Rain must stay out of the charging port of a prosthetic ankle, and the wearer must not lose whatever closes it.

The port is an opening 13 x 7.2 mm with 1 mm corners, in a plastic wall 2 mm thick that leans 24° from upright. Take the port's axis, which is level, where it meets the wall's outer face. The charging socket's nose, about 9 x 3.3, ends 2.7 mm inside that point. A 2.2 mm hole for a retainer lies 8.95 below the axis, parallel to it, with free depth behind. The wall is made in two halves, and their seam runs upright through the middle of both openings. Behind the seam a tongue on one half reaches 1.2 mm under the other half's rim, and the 2.2 mm hole passes through it, 0.1 mm from its edge.

When open, the closure must hang clear of a charging cable. One finger should open it, with under 10 N, daily for years, from -10 to 50 °C, against skin and clothing. Make 800 a year.

Soft silicone seals by its own squeeze and stays supple in the cold, so plug, flange and tether can be one moulding.

The plug is 0.15 mm larger than the opening on each side. Behind the wall a bead stands out by 0.5 mm and snaps in. It goes only 3.6 mm deep and is hollowed, 9.8 x 4, for the socket's nose.

A flange 17 x 20 mm stops on the wall. It reaches down over the tether's hole, so one flange covers both openings. A fin 1.5 mm thick and 10 long gives the finger a hold.

The tether is 2 mm thick and ends in a 3.4 mm barb, which holds behind the wall. So soft a tether cannot push its barb through the 2.2 mm hole, so it must be laid into the hole before the wall's halves are joined. As the wall is drawn, the tongue's last 0.1 mm bars the way. The tongue must be slotted from the hole to its edge, 2.2 mm wide; it then slips over the tether, and the other half's rim covers the slot. It lets the plug come out by 16 mm and turn half round, to hang below the port. Drawn out of the mould along the tether's 2 mm bore, the barb would tear. So behind the flange the mould parts upright through the tether's axis, which frees bead and barb. The hollow is a shallow undercut, which the rubber allows to strip.

CAD program (CadQuery, mm):

```python
"""Port plug, drawn in its place on the ankle: x points out along the port's axis, z up. The axis meets the wall's outer face at x = 49.0, z = 178.45."""

import math
import cadquery as cq

HOUSING_PLANS = [(70, -23, -13, 26, 13, 29, 26, 27, 36), (92, -30, -19, 26, 10, 31, 38, 27, 48),
                 (110, -32, -22, 26, 8, 32, 48, 28, 60), (125, -33, -24, 26, 8, 32, 50.5, 29.5, 64),
                 (148, -34, -24, 26, 9, 31, 46.5, 29, 61), (168, -34, -24, 26, 13, 29, 40, 27, 54),
                 (187, -31, -22, 26, 18, 27, 34, 25, 45)]
HOUSING_TOP, HOUSING_WALL, HOUSING_EDGE, HOUSING_FACET, DRAFT = 184, 2, 2.5, (5.5, 3.5), 1.2
PORT_W, PORT_H, PORT_CORNER, PORT_Z, PORT_X = 13, 7.2, 1, 178.45, 44  # passes the USB-C plug's 12.35 x 6.5 body, on the socket's axis
PORT_WALL_X, PORT_WALL_LEAN, USB_NOSE = 49.3, 24, (46.6, 9.8, 4)  # x, width, height
PLUG_SQUEEZE, PLUG_BEAD, PLUG_DEPTH, PLUG_FLANGE, PLUG_FIN = 0.15, 0.5, 3.6, (17, 20, 1.4), (1.5, 10, 5)
TETHER_Z, TETHER_D, TETHER_BARB, TETHER_TRAVEL, TETHER_X = 169.5, 2, 3.4, 16, 50.6


def eased(rows, steps=4):
    """Rows on a cubic B-spline that has the given ones as its control points, so that the loft flows."""
    beyond = lambda end, next_to: [2 * u - v for u, v in zip(end, next_to)]
    net, out = [beyond(rows[0], rows[1]), *rows, beyond(rows[-1], rows[-2])], []
    for k in range(len(rows) - 1):
        for t in (i / steps for i in range(steps)):
            weights = ((1 - t) ** 3, 3 * t ** 3 - 6 * t * t + 4, 1 + 3 * t + 3 * t * t - 3 * t ** 3, t ** 3)
            out.append([sum(w * v for w, v in zip(weights, column)) / 6 for column in zip(*net[k:k + 4])])
    return [*out, rows[-1]]


def housing_plan(row):
    """Half a plan, on the +y side."""
    z = row[0]
    nose, tail = cq.Vector(row[1], 0, z), cq.Vector(row[8], 0, z)
    a, b, c = (cq.Vector(row[k], row[k + 1], z) for k in (2, 4, 6))
    facet = a - cq.Vector(*HOUSING_FACET, 0)
    return cq.Wire.assembleEdges([
        cq.Edge.makeBezier([nose, cq.Vector(nose.x + 0.5, facet.y * 0.4, z), cq.Vector(nose.x + 1.6, facet.y * 0.7, z), facet]),
        cq.Edge.makeLine(facet, a),
        cq.Edge.makeBezier([a, (a + b) * 0.5 + cq.Vector(0, 1, 0), b]),
        cq.Edge.makeBezier([b, (b + c) * 0.5 + cq.Vector(0, 0.5, 0), c]),
        cq.Edge.makeBezier([c, cq.Vector(tail.x - 2.5, c.y * 0.92, z), cq.Vector(tail.x - 0.6, c.y * 0.5, z), tail]),
        cq.Edge.makeLine(tail, nose),
    ])


def housing_body():
    """The +y half of the housing as one solid, as far as the plug meets it."""
    top = lambda y: HOUSING_TOP - y * math.tan(math.radians(DRAFT))
    below_roof = (
        cq.Workplane("YZ", origin=(-45, 0, 0))
        .polyline([(-5, 60), (40, 60), (40, top(40)), (-5, top(-5))]).close()
        .extrude(120)
    )
    return (
        cq.Workplane(obj=cq.Solid.makeLoft([housing_plan(row) for row in eased(HOUSING_PLANS, 3)]))
        .intersect(below_roof)
        .faces(">Z").edges().filter(lambda e: e.Center().y > 1)
        .fillet(HOUSING_EDGE)
    )


def rounded(width, height, radius):
    return cq.Sketch().rect(width, height).vertices().fillet(radius)


def port_block(grow=0.0):
    return (
        cq.Workplane("YZ", origin=(PORT_X, 0, PORT_Z))
        .placeSketch(rounded(PORT_W + 2 * grow, PORT_H + 2 * grow, PORT_CORNER + grow))
        .extrude(10)
    )


lean = math.radians(PORT_WALL_LEAN)
PORT_WALL = cq.Plane(origin=(PORT_WALL_X, 0, PORT_Z), xDir=(0, 1, 0), normal=(math.cos(lean), 0, math.sin(lean)))


def wall_slab(low, high):
    """All that lies between two depths along the port wall's normal."""
    return cq.Workplane(PORT_WALL).workplane(offset=low).rect(40, 40).extrude(high - low)


# Its flange stops on the wall and its bead catches behind it. Drawn out by its fin, it swings down on its barbed tether, clear of the cable.
(width, height, thick), barb = PLUG_FLANGE, TETHER_X - TETHER_TRAVEL
housing = housing_body()
flange = (
    cq.Workplane(PORT_WALL)
    .workplane(offset=-thick)
    .center(0, PORT_H / 2 + 1.7 - height / 2)
    .placeSketch(rounded(width, height, 3))
    .extrude(2 * thick)
    .cut(housing)
    .cut(housing.mirror("XZ"))
)

bead = port_block(PLUG_BEAD).intersect(wall_slab(-PLUG_DEPTH, -HOUSING_WALL - 0.6))
body = port_block(PLUG_SQUEEZE).intersect(wall_slab(-PLUG_DEPTH, thick / 2))
usb_nose = cq.Workplane("XY", origin=(USB_NOSE[0] - PORT_H / 2, 0, PORT_Z)).box(PORT_H, *USB_NOSE[1:])
fin = (
    cq.Workplane(PORT_WALL)
    .workplane(offset=thick / 2)
    .center(PORT_W / 2, -PORT_H / 2)
    .rect(*PLUG_FIN[:2])
    .extrude(PLUG_FIN[2])
)
tether = (
    cq.Workplane("XY", origin=(0, 0, TETHER_Z))
    .polyline([(barb - 3, 0), (barb - 3, (TETHER_D - 0.8) / 2), (barb, TETHER_BARB / 2), (barb, TETHER_D / 2),
               (TETHER_X + 3, TETHER_D / 2), (TETHER_X + 3, 0)])
    .close()
    .revolve(360, (0, 0), (1, 0))
)

result = bead.union(body).cut(usb_nose).union(flange).union(fin).union(tether)
```
